Between the two plates of a gripper, 36 mm apart, each of three air cylinders pulls on a fixed point. Design the post that it pulls on.

The cylinder's rod end has a ball with a 12 mm bore, 16 mm wide, which must sit midway between the plates. A loose spacer ring, 9.8 mm long, already lies under it on the lower plate. Both plates are 10 mm thick and have a countersunk hole for an M6 × 25 screw on the post's axis. The lower plate, spacer and cylinder are in place before your part goes in from above, and the upper plate comes last.

The pull is 633 N, square to the post, at every grip. Annual need: 60.

The post has to drop through the ball from above and then hold it down at mid-height. So it is stepped: 11.96 mm for the lower 26 mm, which slides through the ball and the spacer, and 20 mm for the upper 10 mm, which stops 10 mm below the upper plate and sits on the ball. With the 9.8 mm spacer below, the ball has 0.2 mm of play.

Its full length is 36 mm, so it also spaces the plates. An M6 thread runs right through. Each screw reaches 15 mm in, so the two don't meet.

Taken as a beam on two supports, the thin part sees 633 × 36 / 4 = 5.7 N m, or about 36 MPa with the threaded bore allowed for. C45 bar has plenty in hand and needs no heat treatment. The post is turned, drilled and tapped in the lathe, then blackened, which hardly changes the fit.

CAD program (build123d, mm):

```python
"""Eye post, drawn upside down: the thick end, which meets the upper plate, stands on z = 0."""

from functools import cache
from build123d import *

PIN_PLAY = 0.04
PLATE_GAP = 36
ARM_T = 8
ARM_FLOAT = 2
EYE_POST = 12
EYE_SPACER = 20
ARM_GAP = PLATE_GAP - 2 * (ARM_FLOAT + ARM_T)


def half_section(*points):
    """Radius and height of each corner of a turned piece."""
    with BuildSketch(Plane.XZ) as sketch:
        with BuildLine():
            Polyline(*points, close=True)
        make_face()
    return sketch.sketch


EYE_STEP = (PLATE_GAP - ARM_GAP) / 2


@cache
def make_eye_post():
    r = (EYE_POST - PIN_PLAY) / 2
    with BuildPart() as post:
        revolve(half_section((3, 0), (EYE_SPACER / 2 - 0.5, 0), (EYE_SPACER / 2, 0.5), (EYE_SPACER / 2, EYE_STEP), (r, EYE_STEP),
                             (r, PLATE_GAP - 0.5), (r - 0.5, PLATE_GAP), (3, PLATE_GAP)), Axis.Z)  # tapped M6
    return post.part


result = make_eye_post()
```
